Please design the plate that joins a drive module's swivel to its suspension. Origin on the swivel axis, x along the wheel axle.
- Above: a slewing ring 97 mm across, with a 64 mm pilot 2 mm deep. Its six M6 screws come from above on a 76 mm circle, the first at 30°.
- Below: four guide posts at (±60, ±90), with heads 38 mm across. Each is held by an M6 screw from above and must be located sideways.
- An encoder bracket hangs below on M4 screws at (±27, 90). A 14 mm hub turns through the plate at (0, 90).
- A cable clip hangs on an M4 screw at (10, 46).
- A stop pin, shank 12 x 8 mm, stands at radius 64, 150°.

The wheels begin at x = ±114 and reach the plate's height when the springs give. Each post pushes up with up to 3,600 N, and peak pull tilts it with 78 N m about x. Indoors; 300 a year.

The posts push up well outside the ring, so the plate bends across the ring's edge. With two posts on one side, the moment there is 2 × 3,600 × 0.0415 + 2 × 78 = 455 N m. A plate 180 mm wide and 8 mm thick sees 455,000 / 1,920 = 237 MPa. S355 would bear that, but with little left for shocks, and a bent plate would jam the posts. The ring's screws also find at most 8 mm of thread. Tempered 42CrMo4 answers both.

It is laser cut to 180 x 230 mm with 20 mm corners off, which leaves 24 mm to each wheel. The holes are drilled and tapped in a jig.

It is then milled from both sides. Recesses 38 mm across and 1.5 mm deep underneath locate the post heads, so the screws carry no side load. The 64 mm centre hole takes the ring's pilot and lets cables through. A 24 mm hole gives the encoder's hub 5 mm all round.

CAD program (FreeCAD, mm):

```python
"""Top plate."""

import FreeCAD as App
import Part
from FreeCAD import Vector
from math import cos, radians, sin

CLEAR = {3: 3.4, 4: 4.5, 5: 5.5, 6: 6.6}
EDGE = 0.5  # chamfer on the top face's outer edge
PLATE_W = 180
PLATE_L = 230
PLATE_T = 8
PLATE_CLIP = 20
CORNERS = [(-1, -1), (1, -1), (1, 1), (-1, 1)]
POST_X = 60
POST_Y = 90
POSTS = [(a * POST_X, b * POST_Y) for a, b in CORNERS]
POST_HEAD = 38
POST_SINK = 1.5
SLEW_M = 1.5
SLEW_Z = 100
INNER_PCD = 76
INNER_FIRST = 30
INNER_PILOT = 64
STOP_R = 64
STOP_D = 12
STOP_PLATE = 150
SENSE_Z = 20
SENSE_Y = SLEW_M * (SLEW_Z + SENSE_Z) / 2
HUB_WAY = 24
BRACKET_SPAN = 54
BRACKET_SCREWS = [(s * BRACKET_SPAN / 2, SENSE_Y) for s in (-1, 1)]
CLIP_Y = 46
CLIP_ARM = 10


def polar(r, angle):
    return (r * cos(radians(angle)), r * sin(radians(angle)))


def circle_of(pcd, count, first=0):
    return [polar(pcd / 2, first + 360 * k / count) for k in range(count)]


INNER_SCREWS = circle_of(INNER_PCD, 6, INNER_FIRST)
PLATE_M4 = BRACKET_SCREWS + [(CLIP_ARM, CLIP_Y)]


def plate_outline():
    x, y, c = PLATE_W / 2, PLATE_L / 2, PLATE_CLIP
    points = [
        (x, c - y), (x, y - c), (x - c, y), (c - x, y),
        (-x, y - c), (-x, c - y), (c - x, -y), (x - c, -y),
    ]
    points.append(points[0])
    return Part.Face(Part.makePolygon([Vector(px, py, 0) for px, py in points]))


def drill(x, y, d):
    return Part.makeCylinder(d / 2, PLATE_T + 2, Vector(x, y, -1))


plate = plate_outline().extrude(Vector(0, 0, PLATE_T))
top_edges = [e for e in plate.Edges if abs(e.CenterOfMass.z - PLATE_T) < 1e-6]
plate = plate.makeChamfer(EDGE, top_edges)

tools = []
for places, d in (([(0, 0)], INNER_PILOT), (INNER_SCREWS, 6), (PLATE_M4, 4), ([(0, SENSE_Y)], HUB_WAY), ([polar(STOP_R, STOP_PLATE)], STOP_D)):
    tools += [drill(x, y, d) for x, y in places]
for x, y in POSTS:
    tools.append(drill(x, y, CLEAR[6]))
    tools.append(Part.makeCylinder(POST_HEAD / 2, POST_SINK + 1, Vector(x, y, -1)))

for tool in tools:
    plate = plate.cut(tool)

result = plate
Part.show(result)
```
